A finned condenser hangs in front of a fan shroud, held at each end by one of these parts. They also close the sides of the air duct between fins and shroud. Datum, in mm: x from the centre line, y forward from the shroud's front face, z from the condenser's mid-height.
- Eight 8 mm copper tubes, expanded in place, run along x at y 46.5, z ±12.5, ±37.5, ±62.5 and ±87.5.
- The fins end at x ±78.4 and z ±100. Brazed tube joints begin at x 82 on the right.
- The shroud has holes for 4 mm rivets at x ±92, z ±60.
- On the right, two refrigerant lines pass through the shroud at z ±87.5, their near sides at x 101.
- The base's floor is at z -109.5, and its front lip at y 60.
- The condenser weighs about 0.6 kg, shared by two.
- Make 3,000 a year, two for each bath.

With about 3 N on each plate, strength decides nothing. The plate has to hold the tubes in line and keep air from slipping in beside the fins. I make it an angle in 1 mm galvanised steel, laser-cut and bent once.

The web is 59 mm deep, which closes the duct from the shroud to well past the tubes and stops 1 mm short of the base's lip. At 210 mm high it overlaps the fins by 5 mm at top and bottom. The thin sheet fits between the last fin and the first brazed joint.

The eight holes are 8 mm, so the tubes grip the plate when they are expanded. The flange turns outward, where it reaches the rivets and leaves the duct clear. It is 20 mm wide at the rivets. At that width it would end 1 mm before the refrigerant lines, which is too little: the lines are bent to about a millimetre and shake with the compressor, so the flange's cut edge could wear through the copper. Both outer corners of the flange are therefore cut back by 4 mm, from z ±75 to the ends, which leaves 5 mm to the lines.

Tube and rivet holes lie symmetrically about mid-height. The same plate therefore serves the other end, turned upside down.

CAD program (build123d, mm):

```python
"""End plate, as it stands on the right.

The origin lies on the web's duct side, at x 80 from the centre line, on the shroud's front face and at the condenser's mid-height.
CONDENSER_Y and BULKHEAD_Y count from the bath's rear edge, CONDENSER_Z from the bench.
"""

from build123d import *

THIN = 1
BEND_R = 1.5
RIVET_HOLE = 4.1
BULKHEAD_Y = 386.5


def pairs(x, *ys):
    return [(side * x, y) for y in ys for side in (-1, 1)]


ROWS, ROW_PITCH, CONDENSER_Y, CONDENSER_Z, END_X, END_L = 8, 25, 433, 121, 80, 59
ROW_Z = [CONDENSER_Z + ROW_PITCH * (i - (ROWS - 1) / 2) for i in range(ROWS)]
END_RIVETS = pairs(92, CONDENSER_Z - 60, CONDENSER_Z + 60)
MOUTH_X = 88
HAIRPIN = ([(MOUTH_X, 0, 0), (-98, 0, 0), (-98, 0, ROW_PITCH), (MOUTH_X, 0, ROW_PITCH)], 8, 0.9, ROW_PITCH / 2)
CUT = Mode.SUBTRACT
ABOVE = (Align.CENTER, Align.CENTER, Align.MIN)
UP = (0, 0, 1)
AFT = (0, -1, 0)
RIGHT = (1, 0, 0)


def wall(y, z0=0):
    """Plane for the product's x and z on a piece whose origin lies at z0."""
    return Plane((0, y, -z0), RIGHT, AFT)


def pierce(plane, shape, places, depth=2.5):
    """Cuts a hole (a diameter), a window (width, height) or a sketch at each place."""
    if not isinstance(shape, Sketch):
        with BuildSketch(mode=Mode.PRIVATE) as opening:
            Rectangle(*shape) if isinstance(shape, tuple) else Circle(shape / 2)
        shape = opening.sketch
    punch = extrude(Pos(0, 0, -depth) * shape, 2 * depth, dir=UP, mode=Mode.PRIVATE)
    with Locations(*[plane.location * Pos(*p) for p in places]):
        add(punch, mode=CUT)


def flange(edge, out, up, length, height, t, r=BEND_R, wider=0, corner=0):
    """A right-angled bend and its leg; edge is the middle of the line where the outer faces would meet."""
    with BuildPart(mode=Mode.PRIVATE) as leg:
        with BuildSketch(Plane.XZ):
            with Locations((-r - t, r + t)):
                Circle(r + t)
                Circle(r, mode=CUT)
                Rectangle(r + t, r + t, align=(Align.MIN, Align.MAX), mode=Mode.INTERSECT)
        extrude(amount=length / 2, both=True)
        with Locations((-t / 2, 0, r + t)):
            Box(t, length + 2 * wider, height - r - t, align=ABOVE)
        if corner:
            fillet(leg.edges().filter_by(Axis.X).group_by(Axis.Z)[-1], corner)
    return Plane(edge, out, up) * leg.part


height, bend = ROWS * ROW_PITCH + 10, BEND_R + THIN
with BuildPart() as plate:
    with Locations((0, bend)):
        Box(THIN, END_L - bend, height, align=(Align.MIN, Align.MIN, Align.CENTER))
    add(flange((0, 0, 0), AFT, RIGHT, height, 20, THIN))
    pierce(Plane.YZ, HAIRPIN[1], [(CONDENSER_Y - BULKHEAD_Y, z - CONDENSER_Z) for z in ROW_Z])
    pierce(wall(0, CONDENSER_Z), RIVET_HOLE, [(x - END_X, z) for x, z in END_RIVETS if x > 0])
    pierce(wall(0), (8, 60), [(20, -height / 2), (20, height / 2)])  # cuts the flange's outer corners back by 4, clear of the refrigerant lines

result = plate.part
```
